To hold a small camera's window in the wall of a submersible crawler, flush with the outside, the makers need 200 of these a year. The wall has a round seat 40.2 mm across and 3 deep, with three M3 threads on a 30 mm circle, one of them at the top; in its floor lies a glass 24 across and 3 thick, 0.4 mm lower, on an O-ring, with a 0.5 mm rubber cushion on top, and the lens looks out through the middle. The glass gets scratched and is changed in a workshop with hand tools, after months in dirty water.

It is a clamp ring that must come out again easily. I turn it from 6061, 40 mm across and 3 thick, so it fills the seat without standing proud where grit would catch it.

The opening is 18 mm. That leaves a 3 mm lap all round on the 24 mm glass, enough to press the cushion evenly, and its outer edge has a 0.8 mm chamfer. The cushion is squeezed from 0.5 to 0.4 mm, so the metal never touches the glass.

Three countersunk M3 holes keep the heads flush. A ring that fits its seat with 0.1 mm a side will stick once silt has dried in the gap. An M2.5 thread opposite the top screw therefore takes a screw that jacks it out.

The part in CadQuery (millimetres):

```python
"""Window bezel; z = 0 is its outer face, +z points out of the wall, and +y is the top."""

import cadquery as cq

WINDOW_D = 40
WINDOW_PCD = 30
WINDOW_OPENING = 18
BEZEL_T = 3
CLEARANCE = {2.5: 2.9, 3: 3.4, 4: 4.5, 5: 5.5}

bezel = (
    cq.Workplane("XY")
    .circle(WINDOW_D / 2)
    .circle(WINDOW_OPENING / 2)
    .extrude(-BEZEL_T)
)
bezel = bezel.faces(">Z").edges(cq.selectors.RadiusNthSelector(0)).chamfer(0.8)
bezel = bezel.faces(">Z").edges(cq.selectors.RadiusNthSelector(-1)).chamfer(0.3)

# Sunk holes take an ISO 10642 head.
bezel = (
    bezel.faces(">Z")
    .workplane(origin=(0, 0, 0))
    .polarArray(WINDOW_PCD / 2, 90, 360, 3)
    .cskHole(CLEARANCE[3], 2.24 * 3, 90)
)

# Sunk screw holes, and a tapped one to jack the bezel out.
bezel = (
    bezel.faces(">Z")
    .workplane(origin=(0, 0, 0))
    .pushPoints([(0, -WINDOW_PCD / 2)])
    .hole(2.5)
)

result = bezel
```
